If a robot's waist joint overruns, a hardened 10 mm pin on the turning side must hit something fixed. That fixed piece is wanted here, 500 a year plus spares. It stands in a reamed hole, 10 mm across and 35 mm deep, 76.5 mm from the joint's axis. Above the mouth of the hole, the pin's lower end passes at 23 mm and the turning casting at 38 mm. The drive can press with 250 N m, which must leave no damage. A full-speed crash brings up to 83 J; the piece may then be spoiled, but it must not snap or wreck the casting, and a fitter must be able to replace it.

There are two load cases. The drive's 250 N m at 76.5 mm is 3.3 kN, and 23 mm above the hole that bends the post with 75 N m. A 9.96 mm round has a section modulus of 97 mm³, so the stress is about 775 MPa. Quenched and tempered 42CrMo4 yields near 900 MPa, so the post springs back.

In a crash it should bend and absorb the energy. Its full plastic moment is about 148 N m, so 83 J bends it by 0.56 rad, or 32°. A fully hardened pin would be stronger but could snap.

I cut 70 mm from bright bar that is sold tempered, then face it and chamfer both ends 0.5 mm. Half sits in the hole. The rest overlaps the pin by 12 mm and clears the casting by 3 mm. The small play in the hole takes a removable retaining compound.

The part in build123d (millimetres):

```python
"""Stop post. From h9 bright bar that is sold quenched and tempered, so that it bends far before it breaks.
Its lower end, in the hole, is z = 0; the mouth of the hole is at z = 35."""

from build123d import *

X, Y, Z, O = Vector(1, 0, 0), Vector(0, 1, 0), Vector(0, 0, 1), Vector(0, 0, 0)
PLAY = 0.04  # comes off the post's diameter, so that it slides into its hole
LEAD_IN = 0.5
STOP_POST_D = 10
STOP_POST_IN = 35
STOP_POST_OUT = 35


def facing(at, out):
    """The plane at this point that looks along out. Its x is +X, or +Y where it looks along X."""
    return Plane(Vector(at), Y if abs(out.X) > 0.9 else X - out * out.X, out)


def places(at, out):
    return [facing(p, out).location for p in (at if isinstance(at, list) else [at])]


def outline(points, radius=0):
    """A polygon, its corners rounded."""
    area = sum(a[0] * b[1] - a[1] * b[0] for a, b in zip(points, [*points[1:], points[0]]))
    with BuildSketch() as sketch:
        Polygon(*(points if area > 0 else points[::-1]), align=None)
        if radius:
            fillet(sketch.vertices(), radius)
    return sketch.sketch


def turned(profile, at=O, out=Z, mode=Mode.ADD):
    """A profile of (radius, height) revolved about out, at one point or at several."""
    with BuildPart() as shape:
        revolve(Plane.XZ * outline(profile), Axis.Z)
    with Locations(*places(at, out)):
        add(shape.part, mode=mode)


def boss(at, out, d, start, end, mode=Mode.ADD):
    turned([(0, start), (d / 2, start), (d / 2, end), (0, end)], at, out, mode)


d = STOP_POST_D - PLAY
length = STOP_POST_IN + STOP_POST_OUT

with BuildPart() as p:
    boss(O, Z, d, 0, length)
    chamfer(p.edges().filter_by(GeomType.CIRCLE), LEAD_IN)

result = p.part
```
